Please design the last filter before the vacuum motor in a robot vacuum's dock. It catches what gets through the dust bag. Datum: the centre of its seat, on the chamber's floor.

The seat is a round wall with an 80 mm bore, 7 mm high. The floor inside it has 4 mm slots out to radius 23.5. A plastic grille lies over the filter, its underside 6 mm above the floor, with a hub 22 mm across. Two hooks, each 6 mm wide, go down from the hub, which is closed between them, through the filter and the floor; over their outer faces they measure 9.1 mm. Each hook is 1 mm thick, and its hole in the floor is 2.6 x 6.6 mm; the hub is open for 2 mm outside each hook.

Air flows downward. If the filter clogs, up to 25,000 Pa presses it on the floor, 126 N in all. Users take it out, rinse it and put it back. Yearly need: 60,000.

A flat piece of open-cell foam does this, cut from sheet on a steel-rule die; there is nothing in it that needs a mould. It is 6 mm thick, which fills the room under the grille without pushing the hooks off their catches.

The danger is dust passing round the foam instead of through it. I cut the disc 81 mm across for the 80 mm seat, so its rim presses on the wall all round. The hooks go through two plain slits, 6 mm long and 8 mm apart, with the foam left whole between them. The die takes no foam out of a slit, so each hook, 1 mm thick, has to spread its own, and the foam hugs it on both faces. A single 9 x 6 mm slot for both hooks would leave a gap of 7 mm between them, which the grille's hub covers only while the foam touches the hub; 25,000 Pa squashes soft foam away from it, and dust would then pass under the hub and out through the hooks' holes in the floor. Under full vacuum the slotted floor carries the foam.

CAD program (CadQuery, mm):

```python
"""Filter foam. It is a little larger than its seat, and hugs the grille's hooks."""

import cadquery as cq

FOAM_T, GRILLE_HOOK = 6, 4.6
SLIT_W = 0.2  # only shows the cut; the die takes no foam out of it

thickness = FOAM_T

result = (
    cq.Workplane("XY")
    .circle(81 / 2)
    # one for each hook; the foam between them stays whole
    .pushPoints([(s * (GRILLE_HOOK - 0.6), 0) for s in (1, -1)])
    .rect(SLIT_W, 6)
    .extrude(thickness)
)
```
